Two of these toothed discs, 18 mm apart, form each drive sprocket of a small tracked robot that runs indoors. The track has a pitch of 9.65 mm and must advance 164 mm a turn; each link has an opening 4.05 mm long and 4.7 mm wide for a tooth, and its inner face lies 1.7 mm inside the line of the hinge pins. The disc sits on an 8 mm stem with two flats 6.5 mm apart, and three M3 screws at a radius of 13.2 mm, 120 degrees apart, fix it to pillars. At stall the track pulls 35 N, which one tooth may have to take alone. With four in a robot, 12,000 a year are needed.

164 mm a turn at a 9.65 mm pitch makes 17 teeth and a pitch radius of 26.3 mm. At 12,000 a year a progressive die pays, so the disc is stamped flat from 2 mm 5052-H32.

The middle of a link's pin line lies 25.8 mm from the axis, and its inner face at 24.1 mm. The root circle of 24 mm therefore just clears the link. Teeth reach 27 mm and narrow from 3.8 to 2.8 mm, so that they enter the 4.05 mm opening freely. With 35 N at the tip of one tooth, the root sees 35 x 3 / (2 x 3.8² / 6) = 22 MPa.

Three windows between the screw holes save about 3 g. A tooth, a screw hole and the flats share one line of symmetry, so the same disc fits either way round on both sides. The three holes also stop it going on half a turn out, which would put its teeth out of line with the other disc's.

CAD program (FreeCAD, mm):

```python
"""Sprocket disc."""

import FreeCAD as App
import Part
from FreeCAD import Vector
from math import hypot, sqrt

SHEET = 2
M3_CLEAR = 3.4
TEETH = 17
ROOT_R, TIP_R = 24, 27
TOOTH_ROOT_W, TOOTH_TIP_W = 3.8, 2.8
WINDOW_R, WINDOW_CHORD = 19, 10
PILLAR_R = 13.2
PILLAR_ANGLES = (0, 120, 240)
STEM_D, STEM_AF, STEM_PLAY = 8, 6.5, 0.15


def upright(shape):
    return [e for e in shape.Edges if e.BoundBox.ZLength > SHEET / 2]


def turned(point, angle):
    return App.Rotation(Vector(0, 0, 1), angle).multVec(point)


def stem_solid(play=0):
    """The hub's stem: round, with two flats that drive the discs."""
    width = STEM_AF + play
    stem = Part.makeCylinder((STEM_D + play) / 2, SHEET)
    return stem.common(Part.makeBox(width, 2 * STEM_D, SHEET, Vector(-width / 2, -STEM_D, 0)))


def toothed_disc():
    root_x = sqrt(ROOT_R ** 2 - (TOOTH_ROOT_W / 2) ** 2)
    tooth = [Vector(root_x, -TOOTH_ROOT_W / 2, 0), Vector(TIP_R, -TOOTH_TIP_W / 2, 0),
             Vector(TIP_R, TOOTH_TIP_W / 2, 0), Vector(root_x, TOOTH_ROOT_W / 2, 0)]
    pitch = 360 / TEETH
    edges = []
    for i in range(TEETH):
        points = [turned(p, i * pitch) for p in tooth]
        for start, end in zip(points, points[1:]):
            edges.append(Part.LineSegment(start, end).toShape())
        middle = turned(Vector(ROOT_R, 0, 0), (i + 0.5) * pitch)
        following = turned(tooth[0], (i + 1) * pitch)
        edges.append(Part.Arc(points[-1], middle, following).toShape())
    blank = Part.Face(Part.Wire(edges)).extrude(Vector(0, 0, SHEET))
    tips = [e for e in upright(blank) if hypot(e.CenterOfMass.x, e.CenterOfMass.y) > ROOT_R + 1]
    return blank.makeFillet(1, tips)


window = Part.makeCylinder(WINDOW_R, SHEET).common(
    Part.makeBox(WINDOW_R, 2 * WINDOW_R, SHEET, Vector(-WINDOW_CHORD - WINDOW_R, -WINDOW_R, 0)))
window = window.makeFillet(2, upright(window))

cutters = [stem_solid(STEM_PLAY)]
for angle in PILLAR_ANGLES:
    cutters.append(window.rotated(Vector(0, 0, 0), Vector(0, 0, 1), angle))
    cutters.append(Part.makeCylinder(M3_CLEAR / 2, SHEET, turned(Vector(PILLAR_R, 0, 0), angle)))

result = toothed_disc().cut(cutters)
Part.show(result)
```
